Three upright pressure vessels in a helium unit use the same cylindrical wall: a storage tank, an oil separator and a charcoal adsorber.

- Both ends are closed by welded dished heads, 140 mm outside and 130 mm inside at the rim.
- Behind each weld sits a backing ring, 129.8 mm across and 16 mm wide, half of it in the shell.
- In the adsorber, a stack fills the room between the two rings: two grids of 2 mm, two felt pads of 15 mm, and at least 2.4 L of charcoal. A 12.7 mm tube runs through the charcoal.
- Pressure: up to 2.8 MPa of helium.
- Bare and clean inside, painted outside.
- 3,600 a year.

The heads already set 140 mm outside and 130 mm inside, which is a plain tube. Seamless S235 tube is cut to length, with no long seam to weld or test, and it welds readily to the heads.

The 5 mm wall sees 2.8 × 130/(2 × 5) = 36 MPa of hoop stress, a small part of what mild steel bears.

Only the length is open, and the adsorber decides it. Around its tube the bed has 131 cm² of area, so 2.4 L needs 183 mm of height. Rings, grids and pads add 50 mm. I make the shell 240 mm long, which leaves room for 2.5 L. Tank and separator take the same length, so a single saw stop serves all three.

There are no holes in the wall. Every connection can go through a head.

The model, in FreeCAD:

```python
"""Vessel shell."""

import FreeCAD as App
import Part
from FreeCAD import Vector

HEAD_D = 140
HEAD_T = 5
VESSEL_LONG = 240

VESSEL_BORE = HEAD_D - 2 * HEAD_T
d = HEAD_D
inner = VESSEL_BORE
long = VESSEL_LONG

shell = Part.makeCylinder(d / 2, long)
bore = Part.makeCylinder(inner / 2, long)

result = shell.cut(bore)
Part.show(result)
```
